This part holds a handheld extruder's welding shoe, turns through 360°, locks at any angle, and leads 350 °C air past the nozzle through at least 130 mm². From the shoe's seat and the nozzle's axis, the shoe (45 long, 30 wide, 54 high) stands forward, its top 16.5 mm up, and takes two M4 screws 7 to each side and 15 down; the stainless nozzle has a 19.94 mm journal from 0 to 24 mm back, with a groove 6.2 wide and 17 across at 9; air arrives round it through a 41 mm bore, behind a socket 45.3 across from 21 to 24; and a 1.2 mm sheet hood takes M3 screws 8 forward, 14.9 to each side and 21.7 up, on 60° slopes. Melt at 100 bar on a 10 mm spigot pushes the shoe forward with 785 N; make 3,000 a year.

The air has to climb from the ring round the nozzle to a place above the shoe. Drilling can't make that bend, so I cast the holder by the lost-wax process in 304. A front and a rear core form the 16 mm wide duct and meet inside it; its rear end has 138 mm².

Fits and holes are machined. The 20 mm bore runs on the journal with 0.06 mm of play, which stays because both parts are stainless and grow alike. The rear end, turned to 45 mm, enters the socket by 2.7 mm with 0.15 mm all round, so it turns freely.

Two M6 set screws reach into the nozzle's groove. They lock the angle, and the groove's flank stops them if the 785 N pulls the holder forward, about 390 N each.

The slot gives the shoe 0.25 mm a side. Its cheeks reach 14 mm forward and keep the shoe from twisting on its screws.

The part in build123d (millimetres):

```python
"""Shoe holder.

The origin lies in the shoe's seat on the nozzle's axis, with z rearward, y up and x to the right.
Side outlines, hood and set screws are laid out with x rearward, y to the right and z up; AXIAL.inverse() turns them into the part's frame.
"""

import math
from collections import namedtuple
from build123d import *

DRAFT = 1.5
CAST_FILLET = 1
CAST_STOCK = 0.6
SHOE_L, SHOE_W, SHOE_H, SHOE_TOP, SHOE_R = 45, 30, 54, 16.5, 1.5
SHOE_SCREWS, SHOE_SCREW_X, SHOE_PLAY = [(-7, -15), (7, -15)], 8, 0.25
HOLDER_D, HOLDER_L, HOLDER_FLARE, HOLDER_CHEEK, CHEEK_BEVEL = 45, 23.7, (-1, 15), 14, 1.6
HOLDER_HALF, HOLDER_CROWN, HOLDER_TOP, HOLDER_SLOPE, HOLDER_BOTTOM = 18.5, 11.5, 30, 60, -23
DUCT_W, DUCT_RING, DUCT_KNEE, DUCT_ROOF, DUCT_RAMP = 16, (24, 40.4), 18, 26.5, (2, 13)  # the hot air climbs through the holder
SET_SCREW_X = 9
SET_SCREW_D = 6
SET_SCREW_DIP = 12
CHEEK_FIELD, CHEEK_FIELD_R, CHEEK_FIELD_DEPTH, CHEEK_FIELD_DRAFT = (-9, -0.5, -17.5, -2), 1, 0.7, 45  # from and to what x and z it is sunk
HOOD_T = 1.2
HOOD_BACK_X = -3
HOOD_TAB_W, HOOD_TAB_L, HOOD_SCREW_DOWN, HOOD_THREAD_L = 10, 11.5, 7.5, 4.6
MELT_BORE = 6
DIE_D = 20
LEAD_IN = 0.5
PITCHES = {3: 0.5, 4: 0.7, 5: 0.8, 6: 1, 8: 1.25, 10: 1.5}


def past_bend(angle, radius):
    """From a sheet's underside at the start of a downward bend about y to its underside at the end."""
    return Pos(0, 0, -radius) * Rot(0, angle, 0) * Pos(0, 0, radius)


AXIAL = Plane.YZ.location
SIDE = Plane.XZ.location  # outlines in x, z; heights count from the middle plane to the left
SET_SCREWS = [Pos(SET_SCREW_X, 0, 0) * Rot(side * (90 + SET_SCREW_DIP), 0, 0) for side in (1, -1)]  # left and right, z outward
HOOD = Pos(HOOD_BACK_X, 0, HOLDER_TOP - HOOD_T)
HOOD_ROOF = HOLDER_CROWN - 2 * HOOD_T * math.tan(math.radians(HOLDER_SLOPE / 2))
HOOD_TABS = [Pos(-HOOD_TAB_W / 2, side * HOOD_ROOF) * Rot(0, 0, side * 90) for side in (-1, 1)]
HOOD_SCREWS = [HOOD * edge * past_bend(HOLDER_SLOPE, HOOD_T) * Pos(HOOD_SCREW_DOWN, 0) for edge in HOOD_TABS]


def half_section(*profile):
    """The sketch of a round piece, to be revolved about z; the profile's points are (diameter, z)."""
    return Face(Wire.make_polygon([(d / 2, 0, z) for d, z in profile]))


def turned(*profile):
    return Solid.revolve(half_section(*profile), 360, Axis.Z)


def rod(d, z0, z1, at=(0, 0)):
    return Solid.make_cylinder(d / 2, z1 - z0, Plane((*at, z0)))


def drill(d, z0, z1, *places):
    """Holes along z in the part that is being built."""
    add([rod(d, z0, z1, at) for at in places or [(0, 0)]], mode=Mode.SUBTRACT)


def drilled(d, depth, angle=140):
    """A blind hole that runs down from z = 0 and ends in the drill's point."""
    return turned((0, 0), (d, 0), (d, -depth), (0, -depth - d / 2 / math.tan(math.radians(angle / 2))))


def tapped(d, depth, angle=140):
    """A blind thread that runs down from z = 0, with its core hole three pitches deeper."""
    return rod(d, -depth, 0).fuse(drilled(d - PITCHES[d], depth + 3 * PITCHES[d], angle))


def ring_groove(d, z0, z1, over=None):
    """A groove down to the diameter d in the part that is being built."""
    revolve(half_section((d, z0), (over or d + 8, z0), (over or d + 8, z1), (d, z1)), Axis.Z, mode=Mode.SUBTRACT)


def rims(piece, *sizes):
    """The circular edges of a piece at each (diameter, z)."""
    circles = piece.edges().filter_by(GeomType.CIRCLE)
    return [edge for edge in circles if any(abs(2 * edge.radius - d) < 0.002 and abs(edge.arc_center.Z - z) < 0.002 for d, z in sizes)]


def side_prism(points, y0, y1, radius=0, grow=0):
    """An outline in x, z, extruded from y0 to y1."""
    wire = Wire.make_polygon([(x, y0, z) for x, z in points])
    face = Face(wire.offset_2d(grow, Kind.INTERSECTION) if grow else wire)
    return Solid.extrude(face.fillet_2d(radius + grow, face.vertices()) if radius else face, (0, y1 - y0, 0))


Leg = namedtuple("Leg", "edge width angle outline legs", defaults=[()])


def folded(outline, legs, sheet, radius):
    """The flats and bends of a sheet piece."""
    solids = [Solid.extrude(outline, (0, 0, sheet))]
    for leg in legs:
        section = Face.make_rect(leg.width, sheet, Plane.YZ.shift_origin((0, 0, sheet / 2)))
        solids.append(leg.edge * Solid.revolve(section, leg.angle, Axis((0, 0, -radius), (0, 1, 0))))
        solids += [leg.edge * past_bend(leg.angle, radius) * solid for solid in folded(leg.outline, leg.legs, sheet, radius)]
    return solids


def rectangle(x0, x1, y0, y1, radius=0, z=0):
    face = Face(Wire.make_polygon([(x0, y0, z), (x1, y0, z), (x1, y1, z), (x0, y1, z)]))
    return face.fillet_2d(radius, face.vertices()) if radius else face


def rounded(outline, radius):
    """An outline with all its sharp corners rounded."""
    face = outline.face()
    edges = face.outer_wire().order_edges()
    sharp = [edge @ 0 for before, edge in zip(edges[-1:] + edges, edges) if (before % 1).get_angle(edge % 0) > 1]
    return face.fillet_2d(radius, [corner for corner in face.vertices() if any((Vector(corner) - at).length < 0.001 for at in sharp)])


def drafted(outline, z0, z1, angle=DRAFT, edge=CAST_FILLET):
    """A casting's wall or core: the outline at z0 narrows by the draft toward z1, where its edge is rounded."""
    body = Solid.extrude(Pos(0, 0, z0) * outline, (0, 0, z1 - z0))
    body = body.draft(body.faces().filter_by(Plane.XY, reverse=True), Plane((0, 0, z0), z_dir=(0, 0, z1 - z0)), angle)
    return body.fillet(edge, body.edges().filter_by_position(Axis.Z, z1 - 0.1, z1 + 0.1)) if edge else body


def holder_outline(z):
    eave = HOLDER_TOP - (HOLDER_HALF - HOLDER_CROWN) * math.tan(math.radians(HOLDER_SLOPE))
    right = [(HOLDER_HALF, HOLDER_BOTTOM), (HOLDER_HALF, eave), (HOLDER_CROWN, HOLDER_TOP)]
    return rounded(Face(Wire.make_polygon([(x, y, z) for x, y in right] + [(-x, y, z) for x, y in right[::-1]])), 2 * HOOD_T)


def holder_section(share, z):
    """The holder's outline, a share of the way to its round end."""
    blend = lambda point: point * (1 - share) + point.normalized() * (share * (HOLDER_D - 1) / 2) + Vector(0, 0, z)
    return Wire([Edge.make_three_point_arc(*[blend(edge @ t) for t in (0, 0.5, 1)]) for edge in holder_outline(0).wire().order_edges()])


def holder_cores():
    """What the front slide and the rear slide keep free: the shoe's slot, the duct's two ends (130 mm2 at the least), and the bore."""
    (foot, heel), (floor, roof), half, top, flare = DUCT_RAMP, DUCT_RING, SHOE_W / 2 + SHOE_PLAY, SHOE_TOP + SHOE_PLAY, HOLDER_FLARE[1]
    outlet = [(-SHOE_L, top), (flare, top), (flare, DUCT_KNEE), (foot, DUCT_ROOF), (-SHOE_L, DUCT_ROOF)]
    inlet = [(foot, DUCT_ROOF), (foot, top), (heel, DUCT_W / 2), (SHOE_L, DUCT_W / 2), (SHOE_L, DUCT_ROOF)]
    front, rear = (AXIAL.inverse() * side_prism(way, -DUCT_W / 2, DUCT_W / 2) for way in (outlet, inlet))
    rear &= turned((floor, 0), (roof, 0), (roof, SHOE_L), (floor, SHOE_L))
    slot = Solid.extrude(rectangle(-half, half, -SHOE_H, top, SHOE_R), (0, 0, -SHOE_L))  # takes the 45 x 30 x 54 blank
    return [front.cut(rear), slot], [rear, rod(DIE_D - 2 * CAST_STOCK, 0, SHOE_L)]


def hood_seat():
    """The recess in which the hood and its tabs lie flush."""
    wide, long = HOOD_TAB_W / 2 + 0.3, HOOD_TAB_L + 0.3
    tabs = [Leg(Pos(-wide, 0) * edge, 4 * wide, HOLDER_SLOPE, tab_outline(long, 2 * wide)) for edge in HOOD_TABS]
    roof = rectangle(-HOOD_TAB_W / 2 - 3 * wide, wide - HOOD_TAB_W / 2, -HOOD_ROOF, HOOD_ROOF)
    return [AXIAL.inverse() * HOOD * solid for solid in folded(roof, tabs, 2 * HOOD_T, HOOD_T)]


def cheek_fields():
    """The sunk field on each cheek."""
    left = SIDE * drafted(rectangle(*CHEEK_FIELD, CHEEK_FIELD_R), HOLDER_HALF - CHEEK_FIELD_DEPTH, HOLDER_HALF + 1, -CHEEK_FIELD_DRAFT, 0)
    return [AXIAL.inverse() * field for field in (left, left.mirror(Plane.XZ))]


def holder_casting():
    start, end = HOLDER_FLARE
    with BuildPart() as casting:
        extrude(holder_outline(start), HOLDER_CHEEK + start, dir=(0, 0, -1))
        chamfer(casting.edges().group_by(Axis.Z)[0], CHEEK_BEVEL)
        add(Solid.make_loft([holder_outline(start).wire(), holder_section(0.4, (start + end) / 2), holder_section(1, end)]))
        add(rod(HOLDER_D + 2 * CAST_STOCK, end, HOLDER_L + CAST_STOCK))
        add([*sum(holder_cores(), []), *hood_seat(), *cheek_fields()], mode=Mode.SUBTRACT)
    return casting.part


def tab_outline(length, half):
    tab = rectangle(0, length, -half, half)
    return tab.fillet_2d(2, tab.vertices().group_by(Axis.X)[-1])


with BuildPart() as holder:
    add(holder_casting())
    split(bisect_by=Plane.XY.offset(HOLDER_L), keep=Keep.BOTTOM)
    ring_groove(HOLDER_D, HOLDER_FLARE[1], HOLDER_L)
    drill(DIE_D, 0, HOLDER_L)
    chamfer(rims(holder, (HOLDER_D, HOLDER_L), (DIE_D, HOLDER_L)), LEAD_IN)
    drill(4.5, 0, HOLDER_L, *SHOE_SCREWS)
    drill(7.5, SHOE_SCREW_X, HOLDER_L, *SHOE_SCREWS)
    add([AXIAL.inverse() * place * rod(SET_SCREW_D, MELT_BORE, HOLDER_D) for place in SET_SCREWS], mode=Mode.SUBTRACT)
    add([AXIAL.inverse() * place * tapped(3, HOOD_THREAD_L, 118) for place in HOOD_SCREWS], mode=Mode.SUBTRACT)

result = holder.part
```
